Four M8 screws hold each welding head's copper block under its cylinder, and no weld current may pass through them. An insulating plate already separates the two faces. This part isolates one screw from the block.

The screw comes from below through an 11.2 mm hole in the block, which is 28 mm thick. Under its head lies a steel washer, 16 mm outside, 8.4 inside. Each screw is tightened to about 5 kN and must keep that force for years. The block's edge is 12 mm from the hole's centre.

The block is water-cooled and stays below 60 °C; the voltage is about 9 V. There are 24 in a machine, 288 a year.

At 9 V any plastic insulates. Keeping 5 kN of screw force is harder, because soft plastics creep. Phenolic laminate is stiff and hardly creeps at this temperature.

The shape is a sleeve with a flange. The 3 mm flange lies between washer and block. Where the two overlap, from 11.2 to 16 mm diameter, there are 102 mm², so the pressure is 5000 / 102 = 49 MPa, well within what the laminate bears. The flange is 18 mm wide, 1 mm beyond the washer all round, and stays inside the block's edge.

The shank is 11 mm outside and 8.4 inside, which leaves a 1.3 mm wall. It is 27 mm long in a 28 mm hole, so the flange takes the clamping force and the far end never bottoms. A small chamfer there helps it in. It is turned from rod.

The model, in CadQuery:

```python
"""Insulating sleeve."""

import cadquery as cq

SLEEVE, SLEEVE_FLANGE = (11, 8.4, 27), (18, 3)


def turned(profile):
    """A round piece about z from its half section, as (diameter, z)."""
    return (
        cq.Workplane("XZ")
        .polyline([(d / 2, z) for d, z in profile])
        .close()
        .revolve(360, (0, 0, 0), (0, 1, 0))
    )


size = SLEEVE
flange = SLEEVE_FLANGE

d, hole, length = size

result = turned([(hole, -flange[1]), (flange[0], -flange[1]), (flange[0], 0), (d, 0), (d, length - 0.5), (d - 1, length), (hole, length)])
```
